Each joint of a robot arm has a small cartridge for finding its zero. A probe pushes a pin down into a notch on the neighbouring link, and zero is where the pin sinks deepest. Design the pin.

Heights are from the cartridge's seat, positive toward the probe.

- Guide bore: 2.90 mm, from -12 (the cartridge's lower end) to +2.
- Spring chamber: 5 mm wide, from +2 to +10. Above it the bore is 6.5 mm wide, up to the open end at +18.
- The return spring is 4.6 mm outside, of 0.4 mm wire. It stands at +2, lifts the pin and is still pressed to 12 mm when the pin is up.
- A bought clip, 0.6 mm thick for a 2.3 mm groove, stops the pin against the lower end.
- The other link's face passes at -23, at one joint at -24. Its notch is a 90° vee, 2 mm deep.
- At rest the pin must clear that face by at least 0.5 mm.
- It may be splashed, and can't be oiled.
- 9,000 a year.

Side play in the guide becomes error in the zero, so the shank is 2.87 mm, only 0.03 mm under its bore. The tip ends at -22, at least 1 mm clear of the passing link.

The point has 45° flanks to match the vee, and a 1.5 mm flat. The flat keeps it off the vee's floor, so the flanks always do the locating. They touch after 1 + 2 - 0.75 = 2.25 mm of travel, or 3.25 mm at the joint with the lower face.

The head starts at +14, where the spring ends, and can sink 4 mm before it meets the ledge at +10. At 6 mm across it covers the spring and runs free in the 6.5 mm bore. It is 2 mm thick, so its top stays 2 mm inside the cartridge. The clip's groove begins at -12 and is 0.65 mm wide.

At 9,000 a year, heading from wire beats turning away more than half the bar. The head takes 57 mm³, or 8.7 mm of wire. That is three diameters, too much for one blow, so it gets two. The groove is then turned, not rolled: rolling would push up its edges, and they must pass through the guide with only 0.015 mm to spare on each side. Stainless 304 needs neither coating nor oil.

The model, in CadQuery:

```python
"""Gauge pin. Its spring lifts it clear of the other link, as far as the clip under the cartridge lets it."""

import cadquery as cq

GAUGE_THREAD = (8, 1.25, 12)  # d, pitch, length
GAUGE_PIN, GAUGE_POINT, GAUGE_TIP, GAUGE_HEAD, GAUGE_CLIP = 2.87, 1.5, 22, (6, 14, 16), (2.3, 6, 0.6)  # head: diameter, from, to; DIN 6799: groove, outside, thickness

GAUGE_GROOVE = (-GAUGE_THREAD[2] - GAUGE_CLIP[2] - 0.05, -GAUGE_THREAD[2])
GAUGE_SHANK = [(0, -GAUGE_TIP), (GAUGE_POINT / 2, -GAUGE_TIP), (GAUGE_PIN / 2, (GAUGE_PIN - GAUGE_POINT) / 2 - GAUGE_TIP)]
GAUGE_PROFILE = [*GAUGE_SHANK, (GAUGE_PIN / 2, GAUGE_HEAD[1]), (GAUGE_HEAD[0] / 2, GAUGE_HEAD[1]), (GAUGE_HEAD[0] / 2, GAUGE_HEAD[2]), (0, GAUGE_HEAD[2])]

pin = cq.Workplane("XZ").polyline(GAUGE_PROFILE).close().revolve(360, (0, 0), (0, 1))
groove = (
    cq.Workplane("XY", origin=(0, 0, GAUGE_GROOVE[0]))
    .circle((GAUGE_PIN + 1) / 2)
    .circle(GAUGE_CLIP[0] / 2)
    .extrude(GAUGE_GROOVE[1] - GAUGE_GROOVE[0])
)

result = pin.cut(groove)
```
